We need a black surround for the lights in the four corners of a robot's base. It hides the raw edge of the opening and holds the light.

The corner wall is a vertical cylinder of 150 mm outside radius, formed in plastic and true to about 0.2 mm. Its opening measures 192 by 24, seen square on, with round ends. Take the opening's middle as datum. The wall is upright up to 13 above it; from there it leans in, by up to 0.5 at a height of 15.

The light lies inside, its body flush with the 150 radius. Two lenses stand out to a radius of 152.6 and must stay uncovered. One reaches from −42 to 93 and is 11 high, the other from −92 to −52 and is 19 high; both have round ends and are centred in height. On the other side of the robot the lenses come in the opposite order.

It gets knocks and cleaning cloths, indoors. 400 a year for all corners, and one part number if you can.

One part number is possible because everything is centred in height: turned upside down, the piece has its lenses in the opposite order. So I keep it symmetric about its mid-height.

It is a curved strip 198 by 30 with round ends, 3 mm larger than the opening all round. That rim covers the routed edge and gives the glue a land. The inside radius is 150.2, since the formed wall may stray by 0.2, and the outside is 152.2. The wall is therefore 2 mm, and the lenses stand 0.4 proud of it, so no dirt collects in a recess over them. Under the top 2 mm of the rim the corner leans away, and the gap grows from 0.2 to as much as 0.7. I fill it with glue, so that no dirt collects there either.

The two lens holes are 0.2 mm larger all round than the lenses, which centres the light when it is glued in behind. I print it in nylon powder, smooth it and paint it black. Nylon bends rather than cracks when knocked, and 400 small pieces a year don't call for a mould.

The part in build123d (millimetres):

```python
"""Corner window. The origin lies on the axis of the corner's cylinder, 150 behind the opening's middle; -y points out of the robot, z up."""

from build123d import *

X, Y, Z = Vector(1, 0, 0), Vector(0, 1, 0), Vector(0, 0, 1)
ADD, CUT, KEEP = Mode.ADD, Mode.SUBTRACT, Mode.INTERSECT


def outline(points):
    """A face through the corners (u, v), or (u, v, radius) where a corner is rounded."""
    with BuildSketch() as sketch:
        Polygon(*[p[:2] for p in points], align=None)
        for u, v, radius in (p for p in points if len(p) == 3 and p[2] > 0):
            fillet(sketch.vertices().sort_by_distance((u, v, 0))[0], radius)
    return sketch.sketch


def oblong(u0, u1, v0, v1, radius=0):
    return [(u0, v0, radius), (u1, v0, radius), (u1, v1, radius), (u0, v1, radius)]


def prism(section, axis, start, end, mode=ADD, at=Location()):
    """Extrudes a section along "x" (drawn in y, z), "y" (in x, z) or "z" (in x, y)."""
    plane = {"x": Plane.YZ.offset(start), "y": Plane.XZ.offset(-start), "z": Plane.XY.offset(start)}[axis]
    face = at * (plane * (outline(section) if isinstance(section, list) else section))
    return extrude(face, end - start, dir=turned_by(at, {"x": X, "y": Y, "z": Z}[axis]), mode=mode)


def spin(profile, mode=ADD, at=Location()):
    """Revolves the half section (radius, z) about the z axis of at."""
    return revolve(at * (Plane.XZ * outline(profile)), Axis.Z.located(at), mode=mode)


def sleeve(bore, d, z0, z1, mode=ADD, at=Location()):
    return spin(oblong(bore / 2, d / 2, z0, z1), mode, at)


def moved_by(place, point):
    return (place * Pos(Vector(point))).position


def turned_by(place, way):
    return moved_by(place, way) - place.position


BASE_CORNER = 150
FORMED_GAP = 0.2
LAMP_H = 30
LAMP_HALF = 99
WINDOW_T = 2.2
LAMP_LENSES = [(-42, 93, 11), (-92, -52, 19)]  # light bar and headlamp: from, to, height


def stadium(u0, u1, high, v=0):
    return oblong(u0, u1, v - high / 2, v + high / 2, high / 2 - 0.1)


def corner_band(u0, u1, high, deep, proud):
    """A strip of the corner's wall, from deep under its skin to proud above it."""
    with BuildPart() as band:
        sleeve(2 * (BASE_CORNER - deep), 2 * (BASE_CORNER + proud), -LAMP_H, LAMP_H)
        prism(stadium(u0, u1, high), "y", -200, -50, KEEP)
    return band.part


with BuildPart() as window:
    add(corner_band(-LAMP_HALF, LAMP_HALF, LAMP_H, -FORMED_GAP, WINDOW_T))
    for u0, u1, high in LAMP_LENSES:
        prism(stadium(u0 - 0.2, u1 + 0.2, high + 0.4), "y", -200, -50, CUT)

result = window.part
```
